This is the deck of a 1U rack shelf. Equipment weighing 785 N in all stands on it, spread evenly, and 10,000 are needed a year.

Take x from the centreline and z from the tray's underside. Channel brackets hold it at both ends of each side. Their webs are at x = ±217 mm, and their lips, at z = 0 and z = 39.8, reach in to x = ±208.9. Two M5 screws per bracket, heads inside, lie at z = 19.9. They need positions from 10 to 138 mm from the tray's end, with one break of up to 10 mm allowed. A screw can pass 690 N.

A steel stiffener runs under the middle. It is 100 mm wide against the deck and 35 mm deep, and its end tabs measure 697 mm over, at x = ±34 to ±50. They must hand load to the tray's ends.

At least 15% of the deck must be open to air, and both ends too. Indoor use.

The brackets fix the width at 434 mm. The stiffener's tabs set the length: 700 mm outside leaves 697.6 mm inside, so it drops in. I make the tray an inverted pan in 1.21 mm S235, turret punched, folded and powder coated.

It is 39 mm high, which leaves 0.8 mm under the upper lips for coating and bend scatter. The side walls end in 10 mm return lips that stand on the brackets. The end walls fit between the side walls and are tack welded to them, so the stiffener's load reaches the corners.

Each side wall has two 65 × 5.5 mm slots per end, with a 4 mm bridge between them. They lie 0.4 mm above mid-height, on the brackets' screw line.

The deck has 220 slots of 35 × 7 mm, 17% of its area. They leave a solid strip 105 mm wide for the stiffener and stop at x = 203.5, clear of the lips. Fourteen more in each end wall use the same slot size and leave the tabs' places solid.

The model, in FreeCAD:

```python
"""Tray. An inverted pan; the origin is its middle."""

import FreeCAD as App
import Part
from FreeCAD import Vector

PANEL_H = 43.6
BRACKET_T = 1.9  # 14 gauge
PLAY = 0.8  # under the upper lip, for coats and the bends' scatter; the tray stands on the lower lip
TRAY_W = 434
TRAY_L = 700
TRAY_H = PANEL_H - 2 * BRACKET_T - PLAY
TRAY_T = 1.21  # 18 gauge
TRAY_R = 1.2  # inside radius
TRAY_LIP = 10  # return lip under the side walls
END_H, END_R = 37, 2  # the end walls stop above these lips, with round corners
SEAM = 0.3  # between the walls at each corner
TACK_L = 5  # welds across each seam; they hand the end wall's load to the side wall
RELIEF = 2.5  # at the ends of the bends, from the outer faces
VENT_L, VENT_W = 35, 7
VENT_COLUMNS, VENT_ROWS = 10, 11  # in each bank
VENT_PITCH_X, VENT_PITCH_Y = 16, 50
BANK_X = 128  # middle of a bank
END_VENT_X = (-186, -128, -70, 0, 70, 128, 186)  # the same in the rear wall
END_VENT_PITCH = 12
ADJUST_L, ADJUST_W = 65, 5.5  # two screws fit each bracket at every depth
ADJUST_Y = (-310.5, -241.5, 241.5, 310.5)  # middles of the adjustment slots, behind the brackets
ADJUST_Z = PLAY / 2  # above the wall's middle: in line with the brackets' holes when the tray stands on the lower lips

top, seam_x = TRAY_H / 2, TRAY_W / 2 - TRAY_T - SEAM / 2
X, Y = Vector(1, 0, 0), Vector(0, 1, 0)


def box(w, l, h, x=0, y=0, z=0):
    """Box with its middle at x, y, z."""
    return Part.makeBox(w, l, h, Vector(x - w / 2, y - l / 2, z - h / 2))


def edges_along(shape, axis):
    """Edges that start parallel to the axis."""
    return [e for e in shape.Edges if abs(e.tangentAt(e.FirstParameter).dot(axis)) > 0.999]


def round_box(w, l, h, axis, r):
    """Box about the origin, with the edges along the axis rounded."""
    b = box(w, l, h)
    return b.makeFillet(r, edges_along(b, axis))


def slot(middle, along, length, width, through):
    """Solid of a round-ended slot, from its middle through the sheet."""
    across = through.cross(along).normalize() * (width / 2)
    half = along * ((length - width) / 2)
    tip = along * (length / 2)
    a, b = middle - half + across, middle + half + across
    c, d = middle + half - across, middle - half - across
    outline = [
        Part.LineSegment(a, b),
        Part.Arc(b, middle + tip, c),
        Part.LineSegment(c, d),
        Part.Arc(d, middle - tip, a),
    ]
    return Part.Face(Part.Wire([g.toShape() for g in outline])).extrude(through)


# deck, side walls and their lips
tray = round_box(TRAY_W, TRAY_L, TRAY_H, Y, TRAY_R + TRAY_T)
tray = tray.cut(round_box(TRAY_W - 2 * TRAY_T, TRAY_L, TRAY_H - 2 * TRAY_T, Y, TRAY_R))
tray = tray.cut(box(TRAY_W - 2 * TRAY_LIP, TRAY_L, TRAY_H, z=-TRAY_H / 2))
tray = tray.cut([box(TRAY_W, 2 * RELIEF, 2 * RELIEF, y=y, z=top) for y in (-TRAY_L / 2, TRAY_L / 2)])
tray = tray.cut(
    [slot(Vector(-TRAY_W / 2, y, ADJUST_Z), Y, ADJUST_L, ADJUST_W, Vector(TRAY_W, 0, 0)) for y in ADJUST_Y]
)

# end walls, standing between the side walls
end_w = TRAY_W - 2 * (TRAY_T + SEAM)
ends = round_box(end_w, TRAY_L, 2 * END_H, X, TRAY_R + TRAY_T)
ends = ends.cut(round_box(end_w, TRAY_L - 2 * TRAY_T, 2 * (END_H - TRAY_T), X, TRAY_R))
ends = ends.cut(box(end_w, TRAY_L, END_H, z=-END_H / 2))
ends.translate(Vector(0, 0, top - END_H))
ends = ends.makeFillet(
    END_R, [e for e in edges_along(ends, Y) if abs(e.CenterOfMass.z - (top - END_H)) < 0.001]
)
ends = ends.cut([box(2 * RELIEF, TRAY_L, 2 * RELIEF, x=x, z=top) for x in (-TRAY_W / 2, TRAY_W / 2)])
ends = ends.cut(
    [
        slot(Vector(x, TRAY_L / 2, z), X, VENT_L, VENT_W, Vector(0, -TRAY_L, 0))
        for x in END_VENT_X
        for z in (-END_VENT_PITCH / 2, END_VENT_PITCH / 2)
    ]
)
tray = tray.fuse(ends).removeSplitter()

tacks = []
for x in (-seam_x, seam_x):
    for side in (-1, 1):
        # tack welds at the foot of each seam, ground flush
        y = side * (TRAY_L - TRAY_T) / 2
        tacks.append(box(SEAM, TRAY_T, TACK_L, x, y, top - END_H + END_R + TACK_L / 2))
        # and from inside, level with the screws, against a sideways load
        y = side * (TRAY_L - 1.5 * TRAY_T) / 2
        tacks.append(box(SEAM, TRAY_T / 2, TACK_L, x, y, ADJUST_Z))
tray = tray.fuse(tacks).removeSplitter()

# two banks of vents
vents = []
for x in (-BANK_X, BANK_X):
    for i in range(VENT_COLUMNS):
        for j in range(VENT_ROWS):
            middle = Vector(
                x + (i - (VENT_COLUMNS - 1) / 2) * VENT_PITCH_X,
                (j - (VENT_ROWS - 1) / 2) * VENT_PITCH_Y,
                top,
            )
            vents.append(slot(middle, Y, VENT_L, VENT_W, Vector(0, 0, -TRAY_T)))
tray = tray.cut(vents)

result = tray.removeSplitter()
Part.show(result)
```
